- Steadies the upper end of a fixed 1.5 mm steel gear pin in a servo's plastic cover, and stops the gear below from rising further.
- Seat: a boss of glass-filled nylon, 5.2 mm across, with a 3.0 mm hole 1.6 mm deep, whose mouth is countersunk to 3.4 mm over the first 0.3 mm. Above it a narrower hole, 1.9 mm across and tapering to 1.7 mm, clears the pin up to 2.0 mm from the datum. The boss's lower face is the datum.
- The pin enters from below as the cover goes on, together with a second pin 9 mm away, and ends 1.5 to 1.8 mm above the datum. It must not be gripped.
- The gear's top face, at least 4.2 mm across, may rise to 0.3 mm below the datum and rubs there, greased.
- Sideways load from the pin: up to 80 N, without rotation. The controller allows this for about 1 s at stall, then holds a third of it, 27 N.
- Two per servo, 40,000 a year.

Bare nylon would take 80 N on a 1.5 mm pin, about 41 MPa over the 1.3 mm of hole above the countersunk mouth, and would creep sooner. A brass shank 3.0 mm across and 1.4 mm long touches the nylon over 0.9 mm, between that mouth and the shank's own taper. It spreads the same load to 80 / (3.0 x 0.9) = 30 MPa at stall, and the 27 N that is held to 10 MPa.

Below the boss a flange, 4 mm across and 0.3 mm thick, gives the gear a metal face to rub on and sets how far it can rise. It also stops the bush at the right depth when it is pressed in.

The part is round throughout, so it is turned, knurled and drilled from bar in one holding. The knurl's crests bite into the nylon. The bore is reamed to 1.51 mm, a slip fit, and countersunk at the flange so that the cover finds both pins at once. The other end is tapered to enter its seat.

The model, in build123d:

```python
"""Pin bush, drawn upside down: z = 0 is the end of the shank that is uppermost in the servo, and the boss's lower face meets the flange at z = 1.4.

The knurl, which raises crests of 0.06 on the shank, is not drawn.
"""

from build123d import *

LEAD_IN = 0.3
PRESS = 0.02
SLIP = 0.01  # clearance of the bush on its pin
GAP = 0.2  # length of the taper that enters the seat
GEAR_EDGE = 0.1
PIN_D = 1.5
GEAR_BORE = PIN_D + SLIP
BUSH_D = 3
BUSH_L = 1.4
BUSH_FLANGE_D = 4
BUSH_FLANGE_T = 0.3


def half_section(points):
    """(radius, height) corners as a face in the XZ plane, to be revolved."""
    with BuildSketch(Plane.XZ) as section:
        Polygon(*points, align=None)
    return section.sketch


def lead_in(bore, z, way=1):
    """The countersink at a bore's mouth at height z; the bore runs from there up (1) or down (-1)."""
    with BuildPart() as sink:
        revolve(half_section([(0, z), (bore / 2 + LEAD_IN, z), (bore / 2, z + way * LEAD_IN), (0, z + way * LEAD_IN)]), Axis.Z)
    return sink.part


def bush_section(bore, length):
    shank_r, top = (BUSH_D + PRESS) / 2, length + BUSH_FLANGE_T
    return [(bore / 2, 0), (BUSH_D / 2 - GEAR_EDGE, 0), (shank_r, GAP), (shank_r, length), (BUSH_FLANGE_D / 2, length), (BUSH_FLANGE_D / 2, top), (bore / 2, top)]


bore = GEAR_BORE
length = BUSH_L

sink = lead_in(bore, length + BUSH_FLANGE_T, -1)
with BuildPart() as bush:
    revolve(half_section(bush_section(bore, length)), Axis.Z)
    add(sink, mode=Mode.SUBTRACT)

result = bush.part
```
